- Here garnet joins the water jet of a cutting head, between orifice and mixing tube.
- Datum: its own top face, just under the orifice's steel carrier. Heights run down.
- It slides into a 7.15 mm H5 bore from below.
- A 0.33 mm jet at 910 m/s enters on the axis.
- The mixing tube's top, with a funnel 5 mm wide, meets it at 15 mm.
- Garnet up to 0.25 mm, 500 g a minute, comes from the side at 6.7 mm through a 4.9 mm steel spigot with a 3.2 mm bore. The spigot's tip is 2.5 mm from the axis and must fix the chamber's height and direction.
- Opposite, at 5.7 mm, a lock screw with a 3.2 mm flat point presses on it, tightened to 2.3 Nm at most.
- Quantity: 3,000 a year.

Fast garnet strikes every inside wall, so the chamber is tungsten carbide. It is pressed and sintered along its axis, which suits a straight bore open at the bottom. The outside is ground to 7.14 mm.

A 4 mm roof has a 1.5 mm hole, wide enough for the jet yet small enough to shield the orifice from garnet. The 3.6 mm bore below is narrower than the tube's funnel, so no ledge faces the flow.

The side entry is spark-eroded: a 3.2 mm hole inside a 5 mm seat for the spigot. The seat's floor is 0.1 mm beyond the spigot's tip, less than a grain. Above and below the hole this leaves 0.6 mm of carbide, the spot to watch for wear. The wall opposite stays whole, 1.8 mm thick, for the lock screw; its strength there is to be tested.

The model, in FreeCAD:

```python
"""Mixing chamber. Origin: middle of the top face."""

import FreeCAD as App
import Part
from FreeCAD import Vector

INCH = 25.4
EDGE = 0.3
TUBE_D = 7.14
TUBE_L = 3 * INCH
CHAMBER_L, CHAMBER_BORE, CHAMBER_ROOF = 15, 3.6, 4
JET_HOLE, GARNET_BORE = 1.5, 3.2
SPIGOT_SEAT_D = 5
SPIGOT_SEAT_X = 2.4
TOP_Z = 111.5
PORT_DEPTH = 27
CHAMBER_Z = TUBE_L + CHAMBER_L
PORT_Z = TOP_Z - PORT_DEPTH

bottom = Vector(0, 0, -CHAMBER_L)
chamber = Part.makeCylinder(TUBE_D / 2, CHAMBER_L, bottom)
chamber = chamber.makeChamfer(EDGE, [e for e in chamber.Edges if isinstance(e.Curve, Part.Circle)])

bore = Part.makeCylinder(CHAMBER_BORE / 2, CHAMBER_L - CHAMBER_ROOF, bottom)
jet = Part.makeCylinder(JET_HOLE / 2, 2 * CHAMBER_L, bottom)
chamber = chamber.cut(bore).cut(jet)

port_z = PORT_Z - CHAMBER_Z
garnet = Part.makeCylinder(GARNET_BORE / 2, TUBE_D, Vector(0, 0, port_z), Vector(1, 0, 0))
seat = Part.makeCylinder(SPIGOT_SEAT_D / 2, TUBE_D, Vector(SPIGOT_SEAT_X, 0, port_z), Vector(1, 0, 0))
chamber = chamber.cut(garnet).cut(seat)

result = chamber.removeSplitter()
Part.show(result)
```
